Every machine must carry its maker's data where an inspector can read them for the machine's whole life.

- Place: the flat, painted steel plate that closes the near end of a floor track. Its lower edge is the datum.
- Free height: 150 mm above that edge, where a thick buffer mounting begins. At least 100 mm of width is free.
- Text area: at least 80 cm².
- Chips, dust and cleaning cloths touch it; feet and brooms may catch a raised edge.
- It carries no load, and the end plate should need no extra holes.
- One for each machine, 120 a year.

Stainless 304 needs no coating that cleaning could wear off. Laser cutting suits 120 a year, since the outline needs no tool. The maker's data are laser-engraved on the plate's front, about 0.1 mm deep, before it is glued on, since print could wear off under the cloths. They change with each machine, so the program leaves the front plain.

The plate is 80 mm wide and 115 mm high, which gives 91 cm² inside the broken edges and fits the free height upright. At 1 mm it stands little above the paint, and 3 mm corner radii leave no sharp points for a cloth or a hand. Its rim comes sharp from the laser, though, and could still cut a hand or catch a cloth: the plate is tumbled after cutting and before engraving, until its edges are rounded by about 0.2 mm. The program draws this as a 0.2 mm chamfer.

It has no holes, because it is glued on. The end plate thus stays undrilled, and no screw heads take room from the text.

The part in CadQuery (millimetres):

```python
"""Type plate.

The origin is the middle of its glued back, 61 mm above the end plate's lower edge; y points up, and z away from the end plate.
The maker's data, which change with each machine, are laser-engraved on its front after tumbling.
"""

import cadquery as cq

TYPE_PLATE = (80, 115, 1)

r = 3
edge = 0.2  # tumbled after laser cutting

result = (
    cq.Workplane("XY")
    .box(*TYPE_PLATE, centered=(True, True, False))
    .edges("|Z")
    .fillet(r)
    .faces("|Z")
    .edges()
    .chamfer(edge)
)
```
